- Eight short posts per line stand on the base beams of two presses. Four hold the rails that back a carton while it is pressed; four carry door hinges.
- Heights are from the base beam's flat top. The posts stand flush with the beam's outer side, over its rounded corner of 16 mm radius.
- Rear posts: two 50 mm square rails meet the side of the post, centred at 262 and 757. They push it backward with 23.5 kN and 2.2 kN: the pack thrusts 30 kN on each 640 mm end of the carton, so 52 kN on its 1100 mm back.
- Near the top, at about 760, a tie holds a rear post back to the press frame.
- Front posts: hinge lugs at about 300 and 650, with a net 4.3 kN from the door.
- Width across the press: 45 at most, beside the door's swing.
- One design for both places, 96 a year. Dusty, indoors.

The rear position takes much the larger push. With the foot fixed and only the top tied, the 23.5 kN at 262 mm would send about 3.74 kN to that tie and leave 23.5 × 0.262 - 3.74 × 0.757 = 3.3 kN·m at the foot. Without any tie it would be nearly 8 kN·m.

I use 50 x 40 x 4 hollow section in mild steel, with the 50 mm side along the push. That gives 7.8 cm³, and with the top tie alone about 425 MPa at the foot, 1.8 times the yield of 235: the rear posts would bend. So I ask the press frame's designer for a second tie on each rear post, level with the lower rail: a 50 x 20 mm flat, 230 mm long. It stands on edge against the post's front, flush with the post's outer side, and laps 60 mm onto the press frame. It takes the 23.5 kN at 24 MPa and leaves the foot next to nothing. The 40 mm side keeps within the room beside the door.

The post rises 782 mm above the beam's flat top, so its top is flush with the upper rail's top face. With a square foot, the outer wall would hang 5 to 16 mm clear of the beam's rounded corner, too far to weld. So the post is sawn 8 mm longer, at 790 mm, and one pass of a 32 mm cutter shapes the foot to the beam's flat and corner. The outer wall then rests on the corner, and only its outer edge stands 1.9 mm clear, which the weld fills. Reaching down the full 16 mm would end the wall in a knife edge that burns away. There are no holes: rails, ties and lugs are welded on wherever they are needed. That lets one post serve front and back and, turned half round, left and right. It is painted with the frame.

The model, in CadQuery:

```python
"""Upright, lying along x: the beam's flat top is x = 0, y runs along the push, and z toward the beam's outer side."""

import cadquery as cq

SILL_TUBE = (140, 140, 8)
UPRIGHT_TUBE = (50, 40, 4)
FOOT_T = 8
SILL_TOP = FOOT_T + SILL_TUBE[1]
BACK_TOP = 930
FOOT_LIP = 8  # the outer wall reaches so far down over the beam's rounded corner

section = UPRIGHT_TUBE
length = BACK_TOP - SILL_TOP

w, h, wall = section
bore = (
    cq.Workplane("YZ")
    .workplane(offset=-FOOT_LIP)
    .rect(w - 2 * wall, h - 2 * wall)
    .extrude(FOOT_LIP + length)
    .edges("|X")
    .fillet(wall)
)
# The beam's own outline shapes the foot
beam = (
    cq.Workplane("XZ")
    .center(-SILL_TUBE[1] / 2, (h - SILL_TUBE[0]) / 2)
    .rect(SILL_TUBE[1], SILL_TUBE[0])
    .extrude(w, both=True)
    .edges("|Y")
    .fillet(2 * SILL_TUBE[2])
)
bar = (
    cq.Workplane("YZ")
    .workplane(offset=-FOOT_LIP)
    .rect(w, h)
    .extrude(FOOT_LIP + length)
    .edges("|X")
    .fillet(2 * wall)
    .cut(bore)
    .cut(beam)
)

result = bar
```
